This screw clamps the wire in a terminal of a surge protective device. It turns in a steel cage and drives a pressure plate onto the wire.

1. Cage: M5 x 0.8 thread, 3.05 mm long.
2. Plate: 1.5 mm thick, with a 2.6 mm hole, countersunk at 90° to 3.6 mm on the wire's side. The screw turns in it, draws it back and must not stand out of it.
3. With the clamp open, the cage's thread begins 0.45 mm in front of the plate's front face. The head stops 18.3 mm in front of that face, behind a 7 mm access hole.
4. From there the screw advances 11.3 mm through the cage.
5. Room for the head is 10 mm across.
6. Drivers: flat blade or size 2 cross bit, 2.5 N m, 80 N push.
7. Indoors, -5 to 60 °C, damp; 250,000 a year.

The screw has to push its plate, draw it back and stay captive. At 250,000 a year I cold-head it from C10C, roll the thread and zinc-plate it. I don't case-harden it: the spigot would harden too and crack when it is flared, and a terminal screw is turned too seldom to wear much.

At 2.5 N m it presses with about 2.5 / (0.2 x 0.005) = 2,500 N, which is 2,500 / 12.7 = 197 MPa in the thread's root. The end of the shank passes this to the plate. The 2.4 mm spigot only draws the plate back, so it can stay soft and be flared to 3.2 mm inside the countersink.

The shank is 15.3 mm long: 0.45 mm up to the cage, 3.05 mm in it, 11.3 mm of travel and 0.5 mm to spare. The 8.2 mm head cannot pass the 7 mm hole. It has a slot for the flat blade and a cross 5 mm long. The cross is no longer than the shank is thick, so solid metal lies under it.

CAD program (CadQuery, mm):

```python
"""Terminal screw. M5, for a flat blade or a size 2 cross bit (ISO 4757). Its spigot is flared loosely in the pressure plate."""

import cadquery as cq

SCREW_D = 5
SCREW_L = 15.3
HEAD_D = 8.2
HEAD_H = 3
CROSS_L, CROSS_W, CROSS_DEEP, SLOT_DEEP = 5, 1.2, 2.4, 1.5
CROSS_CONE = [(1.5, SCREW_L + HEAD_H), (1.15, SCREW_L + HEAD_H - CROSS_DEEP), (0, SCREW_L + HEAD_H - CROSS_DEEP - 0.4)]
SPIGOT_D, SPIGOT_L, FLARE = 2.4, 1, 0.4

r, head, top, spigot = SCREW_D / 2, HEAD_D / 2, SCREW_L + HEAD_H, SPIGOT_D / 2
p = (
    cq.Workplane("XZ")
    .polyline([(0, -SPIGOT_L - FLARE), (spigot + FLARE, -SPIGOT_L - FLARE), (spigot, -SPIGOT_L), (spigot, 0), (r - 0.4, 0), (r, 0.4),
               (r, SCREW_L), (head, SCREW_L), (head, top - 0.2), (head - 0.2, top)] + CROSS_CONE)
    .close()
    .revolve(360, (0, 0, 0), (0, 1, 0))
)
for w, h, deep in ((CROSS_L, CROSS_W, CROSS_DEEP), (CROSS_W, CROSS_L, CROSS_DEEP), (2 * HEAD_D, CROSS_W, SLOT_DEEP)):
    p = p.cut(cq.Workplane("XY", origin=(0, 0, top)).rect(w, h).extrude(-deep))

result = p
```
